Both drive wheels of a waiter robot hang on sprung brackets that swing about one line, 120 mm behind the axle. This part must make the brackets swing as one: a sideways moment of 46 Nm on the robot may roll it by no more than 0.25°. The wheels are 380 mm apart. Each bracket is 45 mm thick, centred 117.5 mm from the robot's middle, with a flat underside 59 mm above the floor. Between the brackets, gearheads reach 40 mm behind the axle and a sensor tub begins 94.5 mm behind it. The swing is ±3.7°, and 20 mm of floor clearance must remain. Sixty are needed each year.

When one wheel rises against the other, the part between the brackets twists, so torsional stiffness sets its section.

A 40 x 15 mm bar of 6061-T6 has a torsion constant of about 34,400 mm⁴. Over the 190 mm between the brackets that gives 26,000 x 34,400 / 190 = 4.7 kNm/rad. The wheels work on it through (380/120)² = 10, which makes 47 kNm/rad in roll. A moment of 46 Nm then rolls the robot 0.06°, before the brackets' own give.

The bar is sawn to 270 mm and drilled; no face needs milling. It lies 50 to 90 mm behind the axle, clear of gearheads and tub. Two 9 mm holes at each end, 22 mm apart fore and aft, take M8 screws into the brackets, so that each joint passes the twist on. With 8 mm screw heads below, about 32 mm stays free at full swing.

CAD program (FreeCAD, mm):

```python
"""Cross beam. It ties both brackets into one swing: the wheels rise and fall together, and the robot cannot roll on its springs.

The origin is the middle of its underside, 70 mm behind the axle and 44 mm above the floor; x points backward, z up."""

import FreeCAD as App
import Part
from FreeCAD import Vector

BRACKET_Y = 95
BRACKET_T = 45
BEAM = (40, 270, 15)
BEAM_SCREW_PITCH = 22
CLEAR = {3: 3.4, 4: 4.5, 5: 5.5, 6: 6.6, 8: 9, 10: 11}
SIDES = (-1, 1)  # left, right


def grid(dx, dy):
    return [(i * dx / 2, j * dy / 2) for i in SIDES for j in SIDES]


BEAM_SCREWS = grid(BEAM_SCREW_PITCH, 2 * BRACKET_Y + BRACKET_T)

beam = Part.makeBox(*BEAM, Vector(-BEAM[0] / 2, -BEAM[1] / 2, 0))
holes = [Part.makeCylinder(CLEAR[8] / 2, BEAM[2] + 2, Vector(x, y, -1)) for x, y in BEAM_SCREWS]
beam = beam.cut(holes)

result = beam
Part.show(result)
```
